A pump's bias spring pushes on a swinging iron arm through this seat. Distances count from the floor of the spring's pocket in the housing.

1. Arm: hardened tip of 8 mm radius, 28 mm wide. It touches the seat at 64.3 mm and moves to 44.0 mm, wandering under 1 mm sideways.
2. Spring: 32 mm outside, 25.6 inside, 160 to 280 N. It starts at 1.5 mm and should be about 59 mm long with the arm farthest out.
3. Guide tube: 24 mm outside, mouth at 36 mm. A 10 mm bore runs from there to 24.5 mm, then widens to 17.5.
4. At 44.0 mm the seat must stop the arm on the tube's mouth, against 6.6 kN.
5. Spring, tube and seat must stay together, preloaded, when the arm is away.
6. Runs in oil. 1,500 a year.

The arm's tip presses on a short line. With 6.6 kN on the 16 mm flat, contact stress is about 1,300 MPa, so the seat is turned from 16MnCr5 and case-hardened.

The head is 32 mm across, like the spring, and 3.5 mm thick, which leaves the spring 59.3 mm. A 24 mm step centres the spring's end. The step ends 8.0 mm from the front face, so it lands on the tube's mouth exactly when the arm reaches 44.0 mm.

A 9.94 mm stem slides in the tube's 10 mm bore and keeps the seat square. It is 43.3 mm long from the front face and stops 0.7 mm short of the pocket's floor.

A groove near its end takes a standard 10 mm circlip inside the wider bore. The clip stands 1 mm clear of the step with the arm farthest out, so it carries the spring only when the arm is away.

The part in OpenSCAD (millimetres):

```openscad
// Spring seat. z = 0 is the front face, which the arm presses; z points to the pocket's floor.
// Names that end in _X are places along the pump's shaft, counted from its mounting face; the pocket's floor is at POCKET_X.

$fn = 96;

PIVOT_X = -75;
PLAY = 0.03;
TILT = 15;
CONTROL_Z = -77;
TIP_AT = 10;
TIP_R = 8;
TIP_X = PIVOT_X + TIP_AT * cos(TILT) + CONTROL_Z * sin(TILT);
SWING = PIVOT_X + TIP_AT - TIP_X;
POCKET_X = -13;
TUBE_D = 24;
TUBE_L = 36;
TUBE_ROOM = [17.5, 24.5];
SEAT_HEAD = 3.5;
STEM_D = 10;
STEM_GROOVE_D = 9.6;  // DIN 471 groove
STEM_GROOVE_W = 1.1;
STEM_SPARE = 1;
BIAS_OD = 32;

SEAT_X = TIP_X + TIP_R;
SEAT_SHOULDER = POCKET_X - TUBE_L - SWING - SEAT_X;
STEM_GROOVE = POCKET_X - TUBE_ROOM[1] + STEM_SPARE - SEAT_X;
STEM_END = STEM_GROOVE + 2.5;
STEM_R = STEM_D / 2 - PLAY;

// What a groove takes from a diameter.
module relief(d, start, width, depth) {
    rotate_extrude()
        translate([d / 2 - depth, start])
            square([d / 2 + depth, width]);
}

module seat() {
    difference() {
        rotate_extrude()
            polygon([
                [0, 0],
                [8, 0],
                [BIAS_OD / 2, 2.5],
                [BIAS_OD / 2, SEAT_HEAD],
                [TUBE_D / 2, SEAT_HEAD],
                [TUBE_D / 2, SEAT_SHOULDER],
                [STEM_R, SEAT_SHOULDER],
                [STEM_R, STEM_END - 0.5],
                [STEM_R - 0.5, STEM_END],
                [0, STEM_END]
            ]);
        relief(STEM_D, STEM_GROOVE, STEM_GROOVE_W, (STEM_D - STEM_GROOVE_D) / 2);
    }
}

seat();
```
